- Tells an inductive switch that a vertical carriage has come near its upper end.
- Fixed to the flat side of the moving table by two M3 screws, one 12 mm above the other. The same screws hold a bracket on top, so the part lies between the two.
- Switch: 8 mm across, looks forward and senses steel up to 2 mm away. Its axis is 12 mm outside the table's side; its face is 11.5 mm behind the screws.
- At the end stop the switch is 4.5 mm above the screws' midpoint. It must come on at least 15 mm earlier and stay on.
- The fixed slide body passes 1.5 mm inside the plane of the table's side.
- No load but its own weight; 60 a year.

An inductive switch sees mild steel best, and the target has to face it at right angles to the mounting face. A bent angle in DC01 sheet, 2.28 mm thick, does both jobs. It is laser cut with its two holes and bent once.

The arm reaches 16.5 mm out from the table. Its flat part begins after the bend, at about 4.3 mm, and covers the switch's whole face, which spans 8 to 16 mm. The screw holes lie 10.3 mm from the arm's sensing side, so the gap to the switch is 11.5 - 10.3 = 1.2 mm, well inside the 2 mm range.

The angle is 48 mm high, with the holes about its middle. Its upper edge reaches the switch's axis 24 - 4.5 = 19.5 mm before the stop, and the lower edge never gets there, so the signal stays on.

The 15 mm leg lies flat on the table's side and keeps the 1.5 mm to the slide body.

CAD program (CadQuery, mm):

```python
"""Home flag. Its origin is the bend's outer corner, half way up; x points out from the table, y forward and z up.

FLAG_Y, FLAG_SCREW_Y and SWITCH_Y are places on the machine, counted backward from the ball screw's axis; FLAG_Z is counted up from the carriage's middle.
"""

import cadquery as cq

SIDES = (-1, 1)
CLEAR = {2.5: 2.9, 3: 3.4, 4: 4.5, 5: 5.5, 8: 9}  # clearance holes by metric screw size
FLAG_Z = 37
FLAG_H = 48
FLAG_SCREW_Y = -18.5
FLAG_SCREW_PITCH = 12
FLAG_SCREWS = [(FLAG_SCREW_Y, FLAG_Z + s * FLAG_SCREW_PITCH / 2) for s in SIDES]  # M3, y and z
SWITCH_Y, SWITCH_GAP = -7, 1.2
FLAG_T = 2.28
FLAG_R = 2
FLAG_LEG = 15
HOME_FLAG_ARM = 16.5
FLAG_Y = SWITCH_Y - SWITCH_GAP
FLAG_HOLES = [(FLAG_Y - y, z - FLAG_Z) for y, z in FLAG_SCREWS]


def angle_section(leg, arm, t, r):
    """A bent angle with its outer corner at the origin: the leg runs along y, the arm along x."""
    return (
        cq.Workplane("XY")
        .moveTo(r + t, 0)
        .lineTo(arm, 0)
        .lineTo(arm, t)
        .lineTo(r + t, t)
        .tangentArcPoint((t, r + t), relative=False)
        .lineTo(t, leg)
        .lineTo(0, leg)
        .lineTo(0, r + t)
        .tangentArcPoint((r + t, 0), relative=False)
        .close()
    )


arm = HOME_FLAG_ARM

holes = cq.Workplane("YZ").pushPoints(FLAG_HOLES).circle(CLEAR[3] / 2).extrude(FLAG_T)
vane = angle_section(FLAG_LEG, arm, FLAG_T, FLAG_R).extrude(FLAG_H / 2, both=True).cut(holes)

result = vane
```
